A small plate has to close the front of a gripper between its two fingers. Datum: the front face of the cap around it, depths rearward.
- Cap: opening 8.4 x 10.9 mm with 1 mm corners. Behind each short side two ribs leave 2.5 mm between them.
- Metal guide behind: its end lies 1.2 mm deep. Each outer side has a channel 5 mm wide, its floor 4.5 mm from the centre. In that floor is a notch 0.5 mm deep, from 8 to 10 mm down.
- The jaws' feet slide past underneath, 1.1 mm deep, within 3.5 mm of the centre.
- Pressed in by hand once the cap is on, flush with it.
- No load but a fingertip; 5 to 60 °C.
- 10,000 a year.

It must sit flush and hold without screws, so I mould it in PA6 with two legs that clip to the guide, which is stiffer than the cap around it.

The plate is 8 by 10.5 mm, with a 0.2 mm seam all round. At 0.8 mm thick it leaves the moving jaws 0.3 mm. Shoulders 6.2 mm wide rest on the guide's end, on both sides of the 5 mm channel, and set the height.

The legs are 2.2 mm wide, so that they can spring outward between the cap's ribs, and 0.5 mm thick. Their hooks catch 0.3 mm in the notches, with 0.15 mm to spare. Going in, each leg bends 0.3 mm over about 7 mm, a strain of 1.5 × 0.5 × 0.3 / 7² = 0.5 %, which PA6 takes easily. Below the shoulders the legs stand 0.2 mm back from the plate's edge, which gives them room to bend: each clears the edge of the cap's opening by 5.45 - (5.05 + 0.3) = 0.1 mm. Legs 0.7 mm thick, flush with the plate's edge, with a catch of 0.4 mm would be stopped by the opening after 0.2 mm, and their hooks would jam on the guide's end unless the cap gave way. The hooks face inward, so two slides that meet in the middle form them.

The part in CadQuery (millimetres):

```python
"""Centre cover. Its show face at z = 0, the legs below."""

import cadquery as cq

EDGE_R = 0.3
CAP_END = 51
LATCH_PLAY = 0.15
GUIDE_END = 49.8
NOTCH_X = 43
COVER_W = 8
COVER_H = 10.5
COVER_T = 0.8
COVER_R = 0.8
LEG_W, LEG_T, REST_W, REST_T, HOOK, HOOK_L = 2.2, 0.5, 6.2, 0.7, 0.35, 1.3  # the legs are thinner than the shoulders, to bend inside the cap's opening
HOOK_LAND = 0.25


def cover_legs():
    """Two legs whose hooks catch in the guide's notches, and whose shoulders rest on its end."""
    catch, inner = NOTCH_X - CAP_END - LATCH_PLAY, COVER_H / 2 - REST_T
    outer, end = inner + LEG_T, catch - HOOK_L
    legs = (
        cq.Workplane("YZ")
        .polyline([(outer, -COVER_T), (outer, end), (inner, end), (inner - HOOK, catch - HOOK_LAND), (inner - HOOK, catch), (inner, catch), (inner, -COVER_T)])
        .close()
        .extrude(LEG_W / 2, both=True)
        .mirror("XZ", union=True)
    )
    shoulders = (
        cq.Workplane("XY", origin=(0, 0, -COVER_T))
        .rarray(1, COVER_H - REST_T, 1, 2)
        .rect(REST_W, REST_T)
        .extrude(-(CAP_END - COVER_T - GUIDE_END))
    )
    return legs.union(shoulders)


cover = (
    cq.Workplane("XY")
    .rect(COVER_W, COVER_H)
    .extrude(-COVER_T)
    .edges("|Z")
    .fillet(COVER_R)
    .faces(">Z")
    .edges()
    .fillet(EDGE_R)
    .union(cover_legs())
)

result = cover
```
